- Tells an inductive sensor that a sliding parts store is in its working position. If the sensor sees nothing, the cell stops.
- Datum: the sensor's axis, with the store in its working position.
- The target sits on the store's flat side wall, 2 mm stainless steel 304. The M12 sensor looks at the wall squarely; its face is 6 mm from it.
- The sensor needs 1.5 to 2.5 mm between its face and the target.
- The working position may vary by 4 mm along the travel. The store slides 430 mm away for transport.
- Room on the wall: a slide's edge 18 mm below the axis, a bend 13 mm above it.
- It must never come loose. No load but handling.
- 80 a year.

The gap decides the thickness: 6 mm less a 4 mm plate leaves 2 mm, the middle of the sensor's range.

Along the travel the target is 24 mm long. The sensor's face is 12 mm across, so it stays fully covered up to 6 mm off centre, against the 4 mm that the store may vary. Upright it is 20 mm, which leaves 8 mm to the slide and 3 mm to the bend.

It is laser cut from 304, flat and without holes. Welding to the wall leaves no screw to work loose, and the same steel lets it be passivated with the trough. Corners have a 2 mm radius, and tumbling takes off the burrs.

The model, in build123d:

```python
"""Drawer flag."""

from build123d import *

PLATE = 4
FLAG = (24, 20, PLATE)


def mid(pair):
    return (pair[0] + pair[1]) / 2


def span(pair):
    return pair[1] - pair[0]


def block(xs, ys, zs, r=0, mode=Mode.ADD):
    with BuildSketch(Plane.XY.offset(zs[0])) as plan:
        with Locations((mid(xs), mid(ys))):
            RectangleRounded(span(xs), span(ys), r) if r else Rectangle(span(xs), span(ys))
    extrude(plan.sketch, amount=span(zs), mode=mode)


def about(size):
    return (-size / 2, size / 2)


with BuildPart() as part:
    block(about(FLAG[0]), about(FLAG[1]), (0, FLAG[2]), 2)

result = part.part
```
